Needed: 1,500 seals a year for the rear cover of a robot arm's elbow, which is washed with a hose.

- Datum: the cover's own drawing origin, x across, y up. The cover's edge is three arcs joined by tangents: radius 24 mm about (-30, 30), and radius 35 mm about (13, 101) and (-19, 101).
- Housing: a flat milled seat whose opening starts 6 mm inside that edge, except at the screws, where 14 mm bosses reach inwards.
- Cover: a stiff domed casting with 13 mm bosses. Between them its rim is only about 3.5 mm wide.
- Four M4 screws at (-23.8, 13.1), (35.2, 82.3), (29.7, 124.7) and (-36.8, 123.9). The longest gap between two is 112 mm.
- Water 1 m deep outside, greased cables inside, 0 to 40 °C.

With only 6 mm between the cover's edge and the opening, the seal has to be a narrow band. It runs from 0.3 to 5.5 mm inside the edge, so it is 5.2 mm wide and stays 0.5 mm clear of the opening. The cover's rim is narrower still, and presses only the outer 3 mm or so of the band. That is enough: rubber closed by a fifth bears on the rim with about 1 MPa, and water 1 m deep pushes with 0.01 MPa.

The screws sit on the line of the opening's edge, where their holes would notch the band. Round pads of 10.8 mm carry the 4.5 mm holes there. They rest on the bosses of both castings and leave 3 mm of rubber round each screw, so water that follows a screw stops at the pad.

FKM stands both grease and wash water. The domed cover is stiff enough to press solid rubber across the 112 mm gap. The sheet is 1.5 mm thick and closes by about a fifth, to 1.2 mm. No stop sets that gap, so the screws need a torque of their own, found on the first covers; the full torque of an M4 would crush the pads. It is stamped out with a steel-rule die.

The model, in build123d:

```python
"""Elbow gasket."""

import math
from collections import namedtuple
from build123d import *

GASKET_SHEET = 1.5
CLEARANCE = {3: 3.4, 4: 4.5, 5: 5.5, 6: 6.6, 10: 12}
Y = Vector(0, 1, 0)


def tangents(chain):
    """The angle of the outward normal of the tangent from each circle to the next."""
    return [math.atan2(v - y, u - x) - math.acos((r - s) / math.hypot(u - x, v - y)) for (x, y, r), (u, v, s) in zip(chain, chain[1:] + chain[:1])]


def outline(plane, chain, inset=0.0, least=2):
    """The closed wire of a chain, moved inward by inset; a corner that would vanish keeps the least radius."""
    ways, arcs = tangents(chain), []
    for (x, y, r), come, go in zip(chain, ways[-1:] + ways, ways):
        turn = (go - come) % math.tau if r > 0 else -((come - go) % math.tau)
        middle, radius = come + turn / 2, r - inset
        if r > 0 and radius < min(r, least):
            back, radius = (min(r, least) - radius) / math.cos(turn / 2), min(r, least)
            x, y = x - back * math.cos(middle), y - back * math.sin(middle)
        arcs.append([plane.from_local_coords((x + radius * math.cos(a), y + radius * math.sin(a))) for a in (come, middle, go)])
    return Wire([e for arc, after in zip(arcs, arcs[1:] + arcs[:1]) for e in (Edge.make_three_point_arc(*arc), Edge.make_line(arc[2], after[0]))])


def rim(chain, inset, *near):
    """The points of an inset outline that lie nearest to the given ones."""
    wire = outline(Plane.XY, chain, inset)
    return [(round(p.X, 1), round(p.Y, 1)) for p in (wire.closest_points(Vertex(x, y, 0))[0] for x, y in near)]


Screws = namedtuple("Screws", "plane points d length grip head", defaults=["ISO4762"])
WALL = 5.5
ELBOW_TILT = math.radians(11)
ELBOW_SEAT = Plane((-75, 0, -32), -Y, (-math.cos(ELBOW_TILT), 0, math.sin(ELBOW_TILT)))
ELBOW_LID = [(-30, 30, 24), (13, 101, 35), (-19, 101, 35)]
ELBOW_COVER_SCREWS = Screws(ELBOW_SEAT, rim(ELBOW_LID, 6, (-22, 8), (38, 80), (32, 128), (-40, 128)), 4, 10, 4.5)


def gasket(edge, window, screws, thick=GASKET_SHEET, hole=None):
    with BuildPart() as sheet:
        with BuildSketch():
            add(edge)
            add(window, mode=Mode.SUBTRACT)
            with Locations(*screws.points):
                Circle(5.4)
                Circle((hole or CLEARANCE[screws.d]) / 2, mode=Mode.SUBTRACT)
        extrude(amount=thick)
    return sheet.part


def area(chain, inset=0.0):
    return Face(outline(Plane.XY, chain, inset))


chain = ELBOW_LID
width = WALL
screws = ELBOW_COVER_SCREWS

result = gasket(area(chain, 0.3), area(chain, width), screws)
```
